Beside the front track of a window cleaning robot, the chassis leaves the belt's outer side open below its rim. A strip should cover that gap, without blocking the pocket where the user ties in the safety rope.

Datum: robot's middle on the glass; x along the track, y outward, z off the glass.

- Seat: the chassis underside at z = 14.5, with pilots for 2.9 mm screws at (±41, 109.3).
- Beside the strip, the turning wheels reach out to y = 103.6.
- The track's fixed housing has end walls at x = ±47 to ±48.5 that reach out to y = 104.1. Its lid, from there to y = 105.6, ends at z = 14.5.
- A floating plate surrounds the strip from x = ±51 outward.
- Knot pocket: 13 x 11 mm, centred on (0, 112.7), open toward the glass. The knot must go in and out with the strip in place.
- Stay well clear of 1 mm strips on the glass; no screw head may stand out below.
- The rope doesn't load this piece. Knocks and cleaning fluid do reach it.
- 60,000 a year.

This is a light cover that gets knocked, so it is moulded in PC-ABS. It is 97 mm long, 9.8 mm wide and 4 mm high, and so ends 10.5 mm off the glass. Its inner edge at y = 104.2 clears the wheels by 0.6 mm and the housing's end walls by 0.1 mm. Under the lid it has no gap as drawn: both meet at z = 14.5, so a lid that sits slightly low would hold the strip off the chassis. The strip's top must be lowered by 0.3 mm from the inner edge to y = 105.8.

A solid bar would sink, so the side toward the chassis is hollowed to a tray with a 1.5 mm skin and 1.2 mm side walls. Solid blocks remain only round the screws. The heads sit in wells 2.6 mm deep, with 1.4 mm of plastic under them, so nothing stands out.

For the rope, a notch as wide as the pocket, 13 mm, goes right through from the outer edge. It is 6.8 mm deep and leaves a 3 mm bridge beside the belt, so the strip stays one piece. Everything draws in one direction, and the gate is at one end.

CAD program (FreeCAD, mm):

```python
"""Track guard. The origin is the middle of its underside, at y = 109.1 and z = 10.5 from the brief's datum; y points outward, but KNOT_AT counts it the other way."""

import math

import FreeCAD as App
import Part
from FreeCAD import Vector

THIN = 1.5
CLEAR_D = 3.2
KNOT = (13, 11)
KNOT_AT = (0, -112.7)
RIM_LOW = 14.5
BAY_HALF = 48.5
BAY_LOW = 10.5
BAY_OUT = 104.1
GUARD_OUT, GUARD_SCREW = 114, (41, 109.3)


def rounded(w, h, r, z, at=(0, 0)):
    arcs = []
    for i, (sx, sy) in enumerate(((1, 1), (-1, 1), (-1, -1), (1, -1))):
        centre = Vector(at[0] + sx * (w / 2 - r), at[1] + sy * (h / 2 - r), z)
        arcs.append(Part.makeCircle(r, centre, Vector(0, 0, 1), 90 * i, 90 * (i + 1)))
    edges = []
    for arc, following in zip(arcs, arcs[1:] + arcs[:1]):
        start = arc.valueAt(arc.LastParameter)
        end = following.valueAt(following.FirstParameter)
        edges += [arc, Part.makeLine(start, end)]
    return Part.Wire(edges)


def grow(w, h, r, z0, z1, draft, at=(0, 0)):
    """Makes a rounded block from z0, where it has its size, to z1; it narrows on the way."""
    inset = abs(z1 - z0) * math.tan(math.radians(draft))
    first = rounded(w, h, r, z0, at)
    last = rounded(w - 2 * inset, h - 2 * inset, r - inset, z1, at)
    return Part.makeLoft([first, last], True, True)


height, middle = RIM_LOW - BAY_LOW, (BAY_OUT + 0.1 + GUARD_OUT) / 2
spots = [Vector(s * GUARD_SCREW[0], GUARD_SCREW[1] - middle, 0) for s in (-1, 1)]

guard = grow(2 * BAY_HALF, GUARD_OUT - BAY_OUT - 0.1, 0.8, height, 0, 1)
for x, length in ((0, 2 * GUARD_SCREW[0] - 9.6), (-BAY_HALF + 2.3, 2.2), (BAY_HALF - 2.3, 2.2)):
    guard = guard.cut(grow(length, GUARD_OUT - BAY_OUT - 2.5, 0.8, height, THIN, 1, (x, 0)))

head = height - 1.4
for spot in spots:
    guard = guard.cut(Part.makeCone(3, 3 - head * math.tan(math.radians(1)), head, spot))
    guard = guard.cut(Part.makeCylinder(CLEAR_D / 2, height, spot))

knot_at = (0, -KNOT_AT[1] + KNOT[1] / 2 - middle)
guard = guard.cut(grow(KNOT[0], 2 * KNOT[1], 4, 0, height, -1, knot_at))

result = guard.removeSplitter()
Part.show(result)
```
